Between a servo's horn and the barrier arm of a pupils' robot sits one adapter piece. Distances run from the shaft's axis and from the horn's front face.

- The horn is a flat bar, 38 x 5.2 mm and 2 mm thick, with two M2 holes 22 mm apart along it. Its centre screw has a head 3.8 mm across and 1.6 mm high, which must stay reachable from the front.
- The arm is a flat link, 2 mm thick and 8.2 wide, with a 4.2 mm hole on the axis. Two M4 x 8 screws hold it, 8 mm either side of the axis. Its angle to the horn is free.
- The arm's nuts, 6 mm across flats and 3.2 high, go behind, and must not turn once the horn is on.
- The servo's face, which reaches up to 8.5 mm from the axis, is 4.4 mm behind the horn's front.
- Stall torque is 0.12 N m; pupils tighten M4 to 1 N m.
- Yearly need: 5,000, without tooling.

The nuts settle the angle. With the arm at 45 degrees to the horn, each nut's centre lies 8 x sin 45 = 5.66 mm from the horn's centreline. Half the horn and half the nut take 5.6, so a flat rests within 0.1 mm of the horn's side and the nut cannot turn.

The screws settle the thickness. Below 1.6 mm the ends of the M4 screws would touch the servo, and above 2.8 mm they would not fill their nuts. Aluminium sheet 5052-H32, 2.5 mm thick, fits between, and leaves those ends 0.9 mm clear of the servo. It is laser-cut and deburred, so there is no tool to pay for.

The outline is an oval, 27.6 x 23.2 mm, long in the horn's direction, with 1.7 mm outside the M2 holes. Four M4 holes on an 8 mm radius also allow the arm a quarter turn away. Six 1.8 mm holes run across the short way.

Stall puts 5.5 N on each M2 screw. The nuts settle the material. At 1 N m and a friction factor of 0.2, a nut presses 1,250 / 14.4 = 87 MPa; at 0.15, which zinc-plated threads can well have, it is 1,667 / 14.4 = 116 MPa. That would crush acrylic, whose limit is about 100, while the aluminium yields only at about 190 MPa.

CAD program (CadQuery, mm):

```python
"""Hub. A four-centre oval, long in the horn's direction."""

import math
import cadquery as cq

GRID = 8
M4_CLEAR = 4.2
M2_CLEAR = 2.2
HUB_T = 2.5  # aluminium sheet 5052-H32; acrylic would be crushed under the M4 nuts
HUB_A, HUB_B, HUB_END_R = 13.8, 11.6, 8
HUB_SMALL_D, HUB_SMALL_AT = 1.8, (4.05, 6.85, 9.65)
HORN_SCREW_R = 11
HORN_TURN = 45  # from the arm; it lies between the arm's two nuts and keeps them from turning

reach = HUB_A - HUB_END_R
side_r = (reach**2 + HUB_B**2 - HUB_END_R**2) / (2 * (HUB_B - HUB_END_R))
turn = math.atan2(side_r - HUB_B, reach)
x, y = reach + HUB_END_R * math.cos(turn), HUB_END_R * math.sin(turn)

hub = (
    cq.Workplane("XY")
    .moveTo(x, -y)
    .threePointArc((HUB_A, 0), (x, y))
    .threePointArc((0, HUB_B), (-x, y))
    .threePointArc((-HUB_A, 0), (-x, -y))
    .threePointArc((0, -HUB_B), (x, -y))
    .close()
    .extrude(HUB_T)
    .faces(">Z")
    .workplane(origin=(0, 0, 0))
    .hole(M4_CLEAR)
    .polarArray(GRID, HORN_TURN, 360, 4)
    .hole(M4_CLEAR)
    .pushPoints([(HORN_SCREW_R, 0), (-HORN_SCREW_R, 0)])
    .hole(M2_CLEAR)
    .pushPoints([(0, s * r) for s in (1, -1) for r in HUB_SMALL_AT])
    .hole(HUB_SMALL_D)
)

result = hub
```
